- Keeps the inner rings of two angular bearings apart in a robot arm joint for space.
- Datum: the joint's output face and axis.
- Bearings: 100 x 125 x 13 mm, back to back, from 8 to 21 mm and from 25 to 38 mm behind that face. Their inner rings are 107.9 mm outside.
- Hub: a 100 mm seat runs through both rings; a nut clamps the stack.
- Around it: a second spacer between the outer rings, bore 117.5 mm, designed with this one. The preload is built into the bearings, and any difference in the spacers' lengths changes it. The outer rings' stack must stand 0.1 mm proud of its housing, so that a retainer clamps it.
- Load: up to 4 kN along the axis.
- Vacuum, -40 to +70 °C.
- 3 a year.

Length is what counts here: a few micrometres too much or too little change the preload. So the ring is turned from stainless tube and then ground to its 4 mm in one load with the outer spacer, to suit the measured bearings. Steel grinds well, and with both spacers of the same 303 they grow alike between -40 and +70 °C.

The bore is 100.1 mm. It slides over the seat and leaves the centring to the bearings. The outside is 107.5 mm, just inside the rings' 107.9 mm, so it backs nearly the ring's whole face and stays 5 mm clear of the outer spacer.

With 0.3 mm broken off its edges, each face keeps about 1,010 mm², and 4 kN presses it with 4 MPa.

CAD program (CadQuery, mm):

```python
"""Large inner spacer. Ground with the outer spacer, to suit the measured bearings: the outer rings then stand 0.1 proud of their housing for the retainer to clamp, and the nut gives the built-in preload."""

import cadquery as cq

bearing = (100, 125, 13)  # bore, outside, width
screw = 5  # in flange and spline; the hub's are one size up

z_bearing = -3 - screw
z_spacer = z_bearing - bearing[2]
inner_race = bearing[0] + 0.3 * (bearing[1] - bearing[0])
edge = 0.3

spacer = (
    cq.Workplane("XY", origin=(0, 0, z_spacer))
    .circle(inner_race / 2)
    .circle((bearing[0] + 0.1) / 2)
    .extrude(-(screw - 1))
    .faces("|Z")
    .edges()
    .chamfer(edge)
)

result = spacer
```
